Each circuit breaker has a hand-charging ratchet with two pawls, one on a fixed plate and one on the swinging lever, and each pawl needs a pivot: 6,000 a year. The pawls are 4 mm thick with a 7 mm bore; both plates are 4 mm steel with a 5 mm hole, countersunk to 7 mm on the far side, where nothing may stand proud. The plates face each other 14 mm apart, and near the end of each stroke one pivot swings directly past the other; a hard pull on the lever loads a pivot with 1.1 kN (250 N × 120 mm / 26.5 mm at the ratchet's teeth), and there is no regreasing in 8,000 operations.

The same piece has to be hard where the pawl rocks and soft where it is fixed. It is turned from 16MnCr5, and only the journal is case-hardened and ground. The 5 mm tail stays soft and is spun over into the plate's countersink, which holds the pivot flush without a nut or clip.

The journal is 6.94 mm for the pawl's 7 mm bore. At 1.1 kN the pressure is 1,130 / (6.94 × 4) = 41 MPa. Its step down to the tail seats against the plate.

Height is the tight dimension, because the two pivots pass each other end to end in 14 mm. A 5.4 mm journal takes the 4 mm pawl with some float, and a head only 1.3 mm thick keeps it on. Each pivot then stands 6.7 mm out of its plate, which leaves 0.6 mm between the heads. At 9.5 mm across, the head overlaps the pawl's bore by 1.25 mm all round.

CAD program (FreeCAD, mm):

```python
"""Pawl pivot."""

import FreeCAD as App
import Part
from FreeCAD import Vector

RUN = 0.06
RIVET_HEAD = 1
PLATE_T = 4

tail = 5 / 2
journal = (7 - RUN) / 2
collar = 9.5 / 2
edge = 0.3

# A turned body along X, with the flush head of a tail that is spun over
corners = [
    (-PLATE_T, 0),
    (-PLATE_T, tail + RIVET_HEAD),
    (-PLATE_T + RIVET_HEAD, tail),
    (0, tail),
    (0, journal),
    (5.4, journal),
    (5.4, collar),
    (6.7 - edge, collar),
    (6.7, collar - edge),
    (6.7, 0),
]
points = [Vector(x, 0, r) for x, r in corners]
section = Part.Face(Part.makePolygon(points + [points[0]]))
pivot = section.revolve(Vector(0, 0, 0), Vector(1, 0, 0), 360)

result = pivot
Part.show(result)
```
